This is the base deck of a bench-top robot hand, and ten are needed a year. Measure from its centre, with angles anticlockwise from the front. A 38 mm column stands in the middle, with a 10.6 mm spigot 1.2 mm long, an M8 screw from below and a 3 mm dowel at 10 mm radius, 180°. Five winch drives stand on 38 x 25 mm frames, long side tangential, centred at 50.8 mm radius from 8.5° in 72° steps. Each takes four M2 screws from below, on 29 x 18 mm. Five 18 mm feet are bonded underneath at 53 mm radius, from 44.5° in 72° steps. A 7.5 mm cable bundle is tied to the rim at 190°. Each drive pulls 20 N up at about 40 mm radius and 4 N inward, 38 mm above the deck. Use is indoors, and the mechanism should stay visible.

Clear acrylic keeps the mechanism in view, and laser cutting makes every hole in one set-up without tooling. The sheet is 3 mm thick. At the column's edge a drive's pull gives 20 x 21 + 4 x 38 = 570 N mm; over a 40 mm strip that is 6 x 570 / (40 x 9) = 9.5 MPa, and more at the hole edges. The plate is annealed after cutting, because cutting stress would add to this and invite crazing.

The frames' outer corners reach 66 mm radius. A 152.4 mm disc leaves 10 mm beyond them, which gives room for the 4.5 mm cable-tie hole at 70 mm.

The centre hole is 11 mm for the spigot, and a 3.4 mm hole beside it takes the dowel and sets the plate's angle. The M2 holes are 2.4 mm. Over each foot a 4.5 mm hole takes a stud that centres the foot while its adhesive sets.

The part in build123d (millimetres):

```python
"""Bottom plate."""

import math
from bisect import bisect
from itertools import accumulate
from build123d import *

PLATE_D, PLATE_T = 152.4, 3
FOOT_H = 7
FOOT_R = 53
COLUMN_H = 72
SPIGOT_HOLE = 11
DOWEL_R = 10
DOWEL_AZIMUTH = 180
DOWEL_HOLE = 3.4
SPACER_H = 12.7
SPACER_R = 65
SPACER_AZIMUTH = -19.5
SPACERS = 4
THUMB_SPACER, LOCATING_HOLE = 1, 7.5  # the spacer under the thumb stays on the hand plate; the head of its lower screw drops into the routing plate
M2_CLEAR = 2.4
M4_CLEAR = 4.5
LEAD_HOLE_D = 16
PER_TIER, SERVO_R, SERVO_AZIMUTH = 5, 50.8, 8.5
STEP = 360 / PER_TIER
BOTTOM_TOP = FOOT_H + PLATE_T
MIDDLE_TOP = BOTTOM_TOP + COLUMN_H + PLATE_T
ROUTING_TOP = MIDDLE_TOP + COLUMN_H + PLATE_T
WRIST_Z = ROUTING_TOP + SPACER_H + PLATE_T
FRAME_T = 4
FRAME_HOLE_X = 14.5
FRAME_HOLE_Y = 9
CASE_H = 50
AXIS_Z = FRAME_T + CASE_H - 11.5
HORN_X = 21
DRUM_D = 40
WINCH_W = 7
GROOVE_X = HORN_X + WINCH_W / 2
TENDON_D, TUBE_D, TUBE_HOLE = 0.5, 2, 2.6
LINE_R = (DRUM_D + TENDON_D) / 2
LOWER_DROP_Y = 27  # each tube passes its last plate in the plane of its winch's groove, so far in from the servo's middle; the lower ones pass inside the upper servos
UPPER_DROP_Y = (14, LINE_R, 73, 25, 23)
BEND_R, TUBE_TAIL = 8, 12  # of a tube's middle; how far it runs on below its last plate
FAR_DRIVE = 6  # its tube crosses the gap from front to back, over a fairlead in each top plate
FAIRLEAD_HOLE = 6.5
WRIST_HOLE_INSET = 2
WRIST_HOLE_SHARE = 0.052
HEM_Z = 3
PALM_TOP = 109
PALM = [  # z, x from, x to, palm side, back, fullness
    (HEM_Z, -33, 41, -36, 11, 2.6),
    (13, -33, 45, -34, 11, 2.6),
    (23, -35, 46, -33, 11, 2.6),
    (37, -39, 46, -31, 11, 2.7),
    (51, -42, 48, -28, 11, 2.8),
    (66, -43, 50, -25, 11, 3),
    (80, -45, 50, -24, 10.5, 3.3),
    (90, -49, 51, -23.5, 9, 3.6),
    (PALM_TOP, -50, 52.5, -22, 3.5, 3.8),
]
TENDONS = [  # from the little finger's side, on drives chosen so that the tubes run nearly straight and no two meet: name, drive, digit, x and z from the knot to the tube's mouth, then along the tube
    ("little flexor", 2, "little", [(-39, 133), (-40, 112), (-35, 91), (-33, 65), (-32, 44)], [(-32, 24), (-32.5, HEM_Z)]),
    ("thumb opposer", 8, "thumb", [(59, 66), (46, 58), (24, 59), (2, 60), (-9, 41)], [(-19, 22), (-29.5, HEM_Z)]),
    ("ring knuckle", 7, "ring", [(-12, 119), (-14, 110), (-13, 96), (-11, 75), (-6, 32)], [(-13, 18), (-21, HEM_Z)]),
    ("ring flexor", 3, "ring", [(-12, 152), (-13, 132), (-11, 113), (-10, 96), (-8, 75), (0, 36)], [(-5, 19), (-11, HEM_Z)]),
    ("middle knuckle", 4, "middle", [(12, 119), (9, 110), (7, 99), (6, 78), (6, 38)], [(2, 19), (-1, HEM_Z)]),
    ("middle flexor", 9, "middle", [(11, 156), (10, 138), (12, 113), (10, 99), (9, 78), (12, 38)], [(10, 19), (9, HEM_Z)]),
    ("index knuckle", 0, "index", [(36, 113), (33, 105), (29, 94), (23, 73), (18, 38)], [(18, 19), (19, HEM_Z)]),
    ("index flexor", 1, "index", [(37, 137), (36, 122), (37, 112), (33, 95), (28, 75), (25, 38)], [(26, 19), (29, HEM_Z)]),
    ("thumb adductor", 6, "thumb", [(66, 81), (56, 72), (44, 68), (37, 54), (34, 38)], [(36, 19), (37.5, HEM_Z)]),
    ("thumb flexor", 5, "thumb", [(76, 85), (67, 73), (57, 59), (48, 46), (43, 34)], [(44, 19), (41.5, HEM_Z)]),
]
RELIEF_R, RELIEF_AZIMUTH, RELIEF_HOLE = 70, 190, 4.5  # a cable tie holds the loom to the bottom plate's rim


def station(k):
    """Where drive k stands: 0 to 4 on the bottom plate, 5 to 9 on the middle plate."""
    upper = k >= PER_TIER
    return Rot(0, 0, SERVO_AZIMUTH + STEP * (k + upper / 2)) * Pos(0, -SERVO_R, MIDDLE_TOP if upper else BOTTOM_TOP)


def polar(radius, azimuth, z=0):
    return Vector(radius * math.sin(math.radians(azimuth)), -radius * math.cos(math.radians(azimuth)), z)


def on(place, x, y, z):
    return (place * Pos(x, y, z)).position


def plan(points):
    return [(p.X, p.Y) for p in points]


LOWER, UPPER, DRIVES = range(PER_TIER), range(PER_TIER, 2 * PER_TIER), range(2 * PER_TIER)
FRAME_HOLES = [(x, y) for x in (FRAME_HOLE_X, -FRAME_HOLE_X) for y in (FRAME_HOLE_Y, -FRAME_HOLE_Y)]
SPACER_HOLES = plan(polar(SPACER_R, SPACER_AZIMUTH + 360 / SPACERS * i) for i in range(SPACERS))
SCREWED_SPACERS = [at for i, at in enumerate(SPACER_HOLES) if i != THUMB_SPACER]
BETWEEN_LOWER = plan(polar(FOOT_R, SERVO_AZIMUTH + STEP * (k + 0.5)) for k in LOWER)
BETWEEN_UPPER = plan(polar(FOOT_R, SERVO_AZIMUTH + STEP * k) for k in LOWER)
DROP_Y = [*[LOWER_DROP_Y] * PER_TIER, *UPPER_DROP_Y]
DOWEL_AT = plan([polar(DOWEL_R, DOWEL_AZIMUTH)])


def oval(a, b, n, shares):
    """Points and outward directions at these shares of the way round an oval of fullness n, from the middle of its back."""
    power = lambda v, e: math.copysign(abs(v) ** e, v)
    turns = [math.tau * i / 360 for i in range(361)]
    spot = lambda t: (lambda r: (r * a * math.sin(t), r * b * math.cos(t)))((abs(math.sin(t)) ** n + abs(math.cos(t)) ** n) ** (-1 / n))
    fine = [spot(t) for t in turns]
    run = [0, *accumulate(math.dist(p, q) for p, q in zip(fine, fine[1:]))]
    for share in shares:
        i = bisect(run, share * run[-1]) - 1
        u, v = spot(turns[i] + turns[1] * (share * run[-1] - run[i]) / (run[i + 1] - run[i]))
        du, dv = power(u / a, n - 1) / a, power(v / b, n - 1) / b
        yield u, v, du / math.hypot(du, dv), dv / math.hypot(du, dv)


def wrist(inset, shares):
    """Points round the wrist at the glove's hem, set in from it, each with its outward direction."""
    _, x0, x1, y0, y1, n = PALM[0]
    return [(Vector((x0 + x1) / 2 + u, (y0 + y1) / 2 + v), Vector(du, dv)) for u, v, du, dv in oval((x1 - x0) / 2 - inset, (y1 - y0) / 2 - inset, n, shares)]


WRIST_HOLES = wrist(WRIST_HOLE_INSET, [0.5 + WRIST_HOLE_SHARE * (4.5 - i) for i in DRIVES])


def level(p, z):
    return Vector(p.X, p.Y, z)


def at_height(points, z):
    """Where a falling line passes that height, and the way it heads there."""
    a, b = next((a, b) for a, b in zip(points, points[1:]) if a.Z >= z > b.Z)
    return a + (b - a) * (a.Z - z) / (a.Z - b.Z), (b - a).normalized()


def last_plate(k):
    return MIDDLE_TOP if k in LOWER else ROUTING_TOP


def meets_drum(k):
    """The angle above the level at which the line from the last plate touches the drum, on the column's side."""
    y, z = DROP_Y[k], COLUMN_H + PLATE_T / 2 - AXIS_Z
    return math.atan2(z, y) - math.acos(LINE_R / math.hypot(y, z))


def line_corners(i):
    """From the glove's hem to the drum."""
    k, hole = TENDONS[i][1], WRIST_HOLES[i][0]
    drop, angle = on(station(k), GROOVE_X, DROP_Y[k], 0), meets_drum(k)
    high, low = (WRIST_Z - BEND_R, ROUTING_TOP - PLATE_T + BEND_R) if k == FAR_DRIVE else (WRIST_Z - PLATE_T, last_plate(k) - PLATE_T / 2)
    return [level(hole, WRIST_Z + HEM_Z), level(hole, high), level(drop, low), on(station(k), GROOVE_X, LINE_R * math.cos(angle), AXIS_Z + LINE_R * math.sin(angle))]


def tube_line(i):
    """Points and headings from the hem to the tube's end, which aims at the groove; each corner is rounded."""
    corners, line = line_corners(i), []
    for a, corner, b in zip(corners, corners[1:], corners[2:]):
        before, after = (corner - a).normalized(), (b - corner).normalized()
        half = math.radians(before.get_angle(after)) / 2
        lead, sag = BEND_R * math.tan(half), BEND_R * (1 / math.cos(half) - 1)
        line += [(corner - before * lead, before), (corner + (after - before).normalized() * sag, before + after), (corner + after * lead, after)]
    outlet, aim = at_height(corners, last_plate(TENDONS[i][1]) - PLATE_T)
    return [(corners[0], Vector(0, 0, -1)), *line, (outlet + aim * TUBE_TAIL, aim)]


def tube_holes(top):
    """A hole for each tube that passes this plate, in steps of 0.5: as wide as the tube's slant asks."""
    holes = {}
    for i in (i for i in DRIVES if last_plate(TENDONS[i][1]) <= top):
        (p, above), (q, below) = [at_height([p for p, _ in tube_line(i)], z) for z in (top, top - PLATE_T)]
        width = math.dist(*plan([p, q])) + TUBE_D / min(-above.Z, -below.Z)
        if TENDONS[i][1] == FAR_DRIVE:
            holes.setdefault(FAIRLEAD_HOLE, []).extend(plan([FAIRLEADS[1]]))
        else:
            holes.setdefault(math.ceil(2 * width + 0.3) / 2, []).extend(plan([(p + q) / 2]))
    return sorted(holes.items())


def frame_holes(tier):
    return plan(on(station(k), x, y, 0) for k in tier for x, y in FRAME_HOLES)


FAR_TENDON = [k for _, k, *_ in TENDONS].index(FAR_DRIVE)
FAIRLEADS = line_corners(FAR_TENDON)[1:3]
COLUMN_HOLES = [(SPIGOT_HOLE, [(0, 0)]), (DOWEL_HOLE, DOWEL_AT)]
PLATE_HOLES = {  # diameter, centres; a stud in the hole over each foot centres it while it is bonded, and a long screw's tip passes there
    "bottom": [(M2_CLEAR, frame_holes(LOWER)), (RELIEF_HOLE, plan([polar(RELIEF_R, RELIEF_AZIMUTH)])), (M4_CLEAR, BETWEEN_LOWER), *COLUMN_HOLES],
    "middle": [(M2_CLEAR, frame_holes(UPPER)), *tube_holes(MIDDLE_TOP), (LEAD_HOLE_D, BETWEEN_UPPER), *COLUMN_HOLES],
    "routing": [*tube_holes(ROUTING_TOP), (M4_CLEAR, SCREWED_SPACERS), (LOCATING_HOLE, [SPACER_HOLES[THUMB_SPACER]]), *COLUMN_HOLES],
    "hand": [(TUBE_HOLE, plan(WRIST_HOLES[i][0] for i in DRIVES if i != FAR_TENDON)), (FAIRLEAD_HOLE, plan(FAIRLEADS[:1])), (M4_CLEAR, SPACER_HOLES)],
}
name = "bottom"

with BuildPart() as part:
    with BuildSketch():
        Circle(PLATE_D / 2)
        for d, centres in PLATE_HOLES[name]:
            with Locations(*centres):
                Circle(d / 2, mode=Mode.SUBTRACT)
    extrude(amount=PLATE_T)

result = part.part
```
